Dry food drops onto the rear of a vibrating tray, and some of it bounces back over the end. This guard has to return it. It is fixed to the outside of the tray's end plate, which leans 20° rearward from upright, by two M4 screws 86 mm apart. Measured from the line through those screws, the plate reaches 6 mm down and 27 mm up, and it is 103 mm wide. The tray shakes by about 2 mm at 60 Hz, and fixed chutes or neighbouring machines may stand close enough to be touched. Such trays also stand in a ring of twelve, rear ends inward and side lips hooked together: the line between two of them passes about 53 mm from the tray's centre line at the screws, and runs in toward it at 15° to the rear. Every gram here loads the tray's springs. Operators wipe the guard by hand. Production is 600 a year.

Since the guard may touch its surroundings while it shakes, it should give way without clatter or damage. Thermoplastic polyurethane sheet 3 mm thick, in a food-contact grade, does that, and the whole guard weighs only about 19 g.

It is 98 mm wide to just under the bend, and tapers from there to 84 mm at the top edge. At 120 mm all the way up it would cover the end plate with 8.5 mm to spare at each side, but in a ring each side would cross the line to the next tray by about 7 mm at the screws and 10 mm above the bend, so neighbouring guards would collide. At 98 mm each side stays inside that line by about 4 mm at the screws, and the taper keeps it at least 1 mm inside further up. This leaves 2.5 mm of the end plate bare at each side. Above the plate, neighbouring guards stand about 4 mm apart, and further toward their rounded corners, so a small piece can still slip out there. From the screws it reaches 8 mm down and 50 mm up along the sheet. Near the top of the end plate it bends a further 24° rearward, on a 12 mm radius. The upper part then leans 44° from upright and works as a chute: goods that land on it slide back into the tray.

The upper corners are rounded by 20 mm and the lower ones by 6 mm, which is kinder to hands and wiping cloths. Laser cutting and one hot bend over a form need no mould.

CAD program (build123d, mm):

```python
"""Rear guard. The origin lies midway between the screws, on the face toward the end plate; y runs up along that plate, and z rearward."""

from math import radians
from build123d import *

# Tapers toward the top, to clear the next guard in a ring. The taper starts just under the bend, so that the bend's ends are straight
GUARD_WS, GUARD_T, GUARD_VS, GUARD_RS = (98, 84), 3, (199, 227, 231, 257), (6, 20)
GUARD_BEND, GUARD_BEND_R = 24, 12
GUARD_SCREW_Y = 43
GUARD_SCREW_V = 207
M4, M5, M6, M8 = 4, 5, 6, 8
CLEARANCE = {M4: 4.5, M5: 5.5, M6: 6.6, M8: 8.5}


def near(shapes, *points):
    """The vertices or edges whose middles lie nearest to the points."""
    return [min(shapes, key=lambda s: (s.center() - Vector(p)).length) for p in points]


def rounded(*corners):
    """An outline through corners (x, y) or (x, y, radius)."""
    with BuildSketch(mode=Mode.PRIVATE) as outline:
        with BuildLine():
            Polyline([c[:2] for c in corners], close=True)
        make_face()
        for corner in corners:
            if len(corner) == 3:
                fillet(near(outline.vertices(), corner[:2]), corner[2])
    return outline.sketch


class Bend:
    """What lies left of the line turns up by the angle; further: the bends of that flange."""

    def __init__(self, line, angle, radius, further=()):
        self.line, self.angle, self.radius, self.further = line, angle, radius, further


def left_of(start, end):
    return (Vector(end) - Vector(start)).normalized().rotate(Axis.Z, 90)


def k_factor(radius, thickness):
    return 0.43 if radius <= 3 * thickness else 0.5


def allowance(bend, thickness):
    return radians(abs(bend.angle)) * (bend.radius + k_factor(bend.radius, thickness) * thickness)


def fold(flat, bends, thickness, place=Location()):
    """Folds a flat face. Gives its panels, each as a face of the flat with its place, and the solids of panels and bends."""
    panels, solids = [], []
    for bend in bends:
        (start, end), left = map(Vector, bend.line), left_of(*bend.line)
        width = left * allowance(bend, thickness)
        flange, flat = flat.split(Plane(start - width / 2, z_dir=left), Keep.BOTH)
        flange, strip = flange.split(Plane(start + width / 2, z_dir=left), Keep.BOTH)
        crease, root = ([Vector(v) for v in ends.sort_by(Axis(start, end - start))] for ends in strip.vertices().group_by(Axis(start, left), tol_digits=3))
        centre = start - width / 2 + Vector(0, 0, bend.radius + thickness if bend.angle > 0 else -bend.radius)
        sections = []
        for part in (0, 0.25, 0.5, 0.75, 1):
            turn = place * Pos(centre) * Location((0, 0, 0), end - start, bend.angle * part) * Pos(-centre - width * part)
            a, b = (p + (q - p) * part for p, q in zip(crease, root))
            sections.append(turn * Wire.make_polygon([a, b, b + Vector(0, 0, thickness), a + Vector(0, 0, thickness)]))
        # A bend that meets the blank's edge at a slant gets shorter as it turns
        square = all((q - p - width).length < 0.001 for p, q in zip(crease, root))
        axis = Axis(centre, (end - start) * bend.angle).located(place)
        solids.append(Solid.revolve(Face(sections[0]), abs(bend.angle), axis) if square else Solid.make_loft(sections))
        more_panels, more_solids = fold(flange, bend.further, thickness, turn)
        panels, solids = panels + more_panels, solids + more_solids
    return [(flat, place), *panels], [place * Solid.extrude(flat, (0, 0, thickness)), *solids]


def guard_flat():
    """The guard's blank and its bend."""
    (half, top), (low, taper, crease, high) = (w / 2 for w in GUARD_WS), (v - GUARD_SCREW_V for v in GUARD_VS)
    with BuildSketch(mode=Mode.PRIVATE) as blank:
        add(rounded((-half, low, GUARD_RS[0]), (half, low, GUARD_RS[0]), (half, taper), (top, high, GUARD_RS[1]), (-top, high, GUARD_RS[1]), (-half, taper)))
        with GridLocations(2 * GUARD_SCREW_Y, 0, 2, 1):
            Circle(CLEARANCE[M4] / 2, mode=Mode.SUBTRACT)
    return blank.face(), Bend(((-half, crease), (half, crease)), GUARD_BEND, GUARD_BEND_R)


blank, bend = guard_flat()
with BuildPart() as guard:
    add(fold(blank, [bend], GUARD_T)[1])

result = guard.part
```
